Zero is the underside of this gear, which turns on a fixed 0.8 mm steel pin and is the first step down from a servo's motor.

On the +X side, 3.3 mm away, a motor pinion drives it: 10 teeth, module 0.15, 20 degrees, shift 0.45, 1.92 mm over the tips, toothed from 0.5 to 2.2. The reduction is 3.4. On the -X side, 4.25 mm away, it drives a 38-tooth wheel: module 0.18, 22.5 degrees, 6.98 mm over the tips, face from 0 to 0.6, at a reduction of 3.8. Above that wheel stands its own pinion, 2.9 mm across, which must not be touched.

Another wheel sweeps over the gear at 1.95. A thrust ring of 1.0 mm radius sits above it at 1.8.

It sees 17,000 rpm unloaded and about 1.5 N mm at stall, greased. All parts can float up by 0.1. We use 200,000 a year.

The ratios fix 34 teeth for the wheel and 10 for the pinion. The driven wheel lies lowest, so the pinion goes underneath, 0.9 mm high, with the 34-tooth wheel above it from 0.9 to 1.7 mm. That leaves 0.3 mm over the driven wheel and 0.25 mm under the one that sweeps past.

The wheel is 5.3 mm over the tips and misses the neighbouring pinion by 4.25 - 2.65 - 1.45 = 0.15 mm. The small pinion is shifted by 0.3; at 22.5 degrees, 10 teeth need 0.27 to avoid undercut.

Acetal runs well on steel at this speed and is moulded finished, with the 0.83 mm bore on a core pin in the same mould half as the teeth. The gate lies on top, 1.45 mm from the axis, outside the thrust ring. It is sunk 0.2 mm in a dimple, so its scar can't reach the wheel above.

The part in CadQuery (millimetres):

```python
"""First gear."""

import math
import cadquery as cq

DRAFT = 0.6
SLOPE = math.tan(math.radians(DRAFT))
LEAD_IN = 0.1
RUNNING = 0.03
B_TO_A = 4.25
A_TO_MOTOR = 3.3
PIN_A_D = 0.8
BACKLASH, TIP_PLAY = 0.025, 0.05


def involute(angle):
    return math.tan(angle) - angle


def mesh(module, pinion, wheel, distance, angle, shift, pinion_d, wheel_d):
    """A shifted pinion, and the wheel that runs with it at that centre distance; pinion_d and wheel_d are measured over the tips."""
    alpha = math.radians(angle)
    working = math.acos(module * (pinion + wheel) / 2 * math.cos(alpha) / distance)
    shifts = (pinion + wheel) * (involute(working) - involute(alpha)) / (2 * math.tan(alpha))
    return ((module, pinion, shift, angle, pinion_d / 2, distance - wheel_d / 2 - TIP_PLAY),
            (module, wheel, shifts - shift, angle, wheel_d / 2, distance - pinion_d / 2 - TIP_PLAY))


_, WHEEL_1 = mesh(0.15, 10, 34, A_TO_MOTOR, 20, 0.45, 1.92, 5.3)
PINION_1, _ = mesh(0.18, 10, 38, B_TO_A, 22.5, 0.3, 2.24, 6.98)
LOW = 11.8
MIDDLE = 12.7
WHEEL_1_TOP = 13.5
GATE_DIMPLE = 0.7
GATE_1_AT = 1.45
GATE_SUNK = 0.2


def polar(radius, degrees):
    return radius * math.cos(math.radians(degrees)), radius * math.sin(math.radians(degrees))


def bore(d, long):
    """A straight bore along +Z with its lead-in."""
    r, ease = d / 2, LEAD_IN / 2
    return (
        cq.Workplane("XZ")
        .polyline([(0, 0), (r + ease, 0), (r, ease), (r, long), (0, long)])
        .close()
        .revolve(360, (0, 0), (0, 1))
    )


def toothed(teeth, z_level, tooth_at=None, gap_at=None):
    """A spur gear's outline at a height, with a tooth or a gap in the direction given."""
    m, z, shift, angle, tip, root = teeth
    pitch, alpha = 360 / z, math.radians(angle)
    base = m * z / 2 * math.cos(alpha)

    def half_tooth(r):
        return math.degrees((math.pi / 2 + 2 * shift * math.tan(alpha) - BACKLASH / m / 2) / z + involute(alpha) - involute(math.acos(base / r)))

    def under(r):
        """How low an arc dips that is tangent to both flanks of a gap at the radius r."""
        gap = math.radians(pitch / 2 - half_tooth(r))
        return r * (math.cos(gap) - math.sin(gap) * math.tan(math.pi / 4 - (gap + math.acos(base / r)) / 2))

    start = min((base + (tip - base) * k / 500 for k in range(500)), key=lambda r: abs(under(r) - root))
    flank = [(r, half_tooth(r)) for r in (start + (tip - start) * (k / 4) ** 1.5 for k in range(5))]
    first = tooth_at if gap_at is None else gap_at + pitch / 2
    outline = cq.Workplane("XY", origin=(0, 0, z_level)).moveTo(*polar(start, first - flank[0][1]))
    for a in (first + k * pitch for k in range(z)):
        outline = (
            outline
            .spline([polar(r, a - half) for r, half in flank[1:]], includeCurrent=True)
            .threePointArc(polar(tip, a), polar(tip, a + flank[-1][1]))
            .spline([polar(r, a + half) for r, half in flank[-2::-1]], includeCurrent=True)
            .threePointArc(polar(root, a + pitch / 2), polar(start, a + pitch - flank[0][1]))
        )
    return outline.close()


pinion = toothed(PINION_1, 0, tooth_at=180).extrude(MIDDLE - LOW)
wheel = toothed(WHEEL_1, MIDDLE - LOW, gap_at=0).extrude(WHEEL_1_TOP - MIDDLE)
dimple = cq.Workplane(obj=cq.Solid.makeCone(
    GATE_DIMPLE / 2,
    GATE_DIMPLE / 2 - GATE_SUNK * SLOPE,
    GATE_SUNK,
    pnt=cq.Vector(0, -GATE_1_AT, WHEEL_1_TOP - LOW),
    dir=cq.Vector(0, 0, -1),
))

result = (
    pinion
    .union(wheel)
    .cut(bore(PIN_A_D + RUNNING, WHEEL_1_TOP - LOW))
    .cut(dimple)
)
```
